- Keeps two ball bearings apart on a hollow drive shaft in a robot's wrist.
- The shaft is ground to 45.012 mm from bearing to bearing.
- Datum: the rear face of the front bearing's inner ring. The rear bearing's inner ring starts 51 mm behind it.
- The smaller of the two inner rings is 54 mm outside. Nothing that turns with the shaft may touch the seals or outer rings.
- Thrust from a bevel gear, about 0.3 kN, passes through it. When the front bearing is pressed on against it, expect up to 6 kN.
- Turns at up to 2,100 rpm, in grease.
- One in each arm, 400 arms a year.

The length is given, 51 mm, so what is left to choose is the wall. An outside of 53 mm keeps the spacer on the inner rings, half a millimetre inside the edge of the smaller one. The bore of 45.2 mm slides over the ground seat without scraping it.

That leaves a wall of 3.9 mm, or 602 mm² of steel. Pressing the bearing on gives 6,000 / 602 = 10 MPa, so plain C45 does without hardening. It is turned from tube, which saves drilling out most of a solid bar. The end edges have 0.6 mm chamfers.

The model, in FreeCAD:

```python
"""Bend spacer. z runs backward along the shaft from where the bevel gears' axes cross; the datum, the rear face of the front bearing's inner ring, lies at z = 87."""

import FreeCAD as App
import Part
from FreeCAD import Vector

NECK_BEARING = (45, 100, 25)  # the front bearing: bore, outside, width
BEND_BEARING_AT = 138
MITRE_BACK = 62
EDGE = 0.6  # chamfer on every turned edge

start = MITRE_BACK + NECK_BEARING[2]
outside = 53
bore = 45.2

length = BEND_BEARING_AT - start
base = Vector(0, 0, start)
part = Part.makeCylinder(outside / 2, length, base).cut(Part.makeCylinder(bore / 2, length, base))
part = part.makeChamfer(EDGE, [e for e in part.Edges if isinstance(e.Curve, Part.Circle)])

result = part
Part.show(result)
```
